Two of these hold the lower end of a shock absorber on a suspension arm, one each side of its eye.

Datum: the axis of the arm's outer pivot eye, a steel cylinder 18 mm across. The arm runs inward from it as 12 mm round tubes whose centrelines pass through the datum's height.

- The M6 shock bolt is parallel to the datum, 8 mm inward along the arm and 21 mm above it.
- The shock's eye has a radius of 8 mm, and the gap between the pair is 18 mm.
- Peak load on the pair is 1.9 kN of compression, at full bump: 1.3 kN from the shock's bump stop and 0.6 kN from its coil spring. It then points down and outward, 26° from square to the arm.
- The part is welded to the arm. Mud and water. 1,200 a year.

Each lug carries half the peak, 950 N, in its own plane, so a flat plate is enough: 3 mm S235, laser-cut, with no bends. On the M6 bolt the bearing pressure is 950 / (6 x 3) = 53 MPa.

The head is an 8 mm radius round a 6.6 mm hole, matching the shock's eye. Below it the plate widens to a 26 mm foot, which rests on the tube 6 mm above the datum. A 9 mm radius is cut out where the pivot eye stands, so the lug sits on both eye and tube and can be welded along each.

At full bump the force passes within 2 mm of the pivot eye's axis. The load therefore presses the lug onto the eye and hardly tries to tip it, and the welds mainly hold it in place.

The part in CadQuery (millimetres):

```python
"""Shock lug. The origin lies on the pivot eye's axis, halfway through the plate; +x points outward along the arm, and +y up from it."""

import cadquery as cq

CLEAR = {2.5: 2.9, 3: 3.4, 4: 4.5, 5: 5.5, 6: 6.6, 8: 9}  # clearance holes, ISO 273 medium
TAB_T = 3
OUTER_EYE = 18
LEG_D = 12
LUG_AT = (-8, 21)
LUG_R = 8


x, z = LUG_AT
base = cq.Workplane("XY", origin=(0, 0, -TAB_T / 2))
lug = (
    base.polyline([(x - 12, LEG_D / 2), (x + 14, LEG_D / 2), (x + LUG_R, z), (x - LUG_R, z)])
    .close()
    .extrude(TAB_T)
    .cut(base.circle(OUTER_EYE / 2).extrude(TAB_T))
    .union(base.center(x, z).circle(LUG_R).extrude(TAB_T))
    .cut(base.center(x, z).circle(CLEAR[6] / 2).extrude(TAB_T))
)

result = lug
```
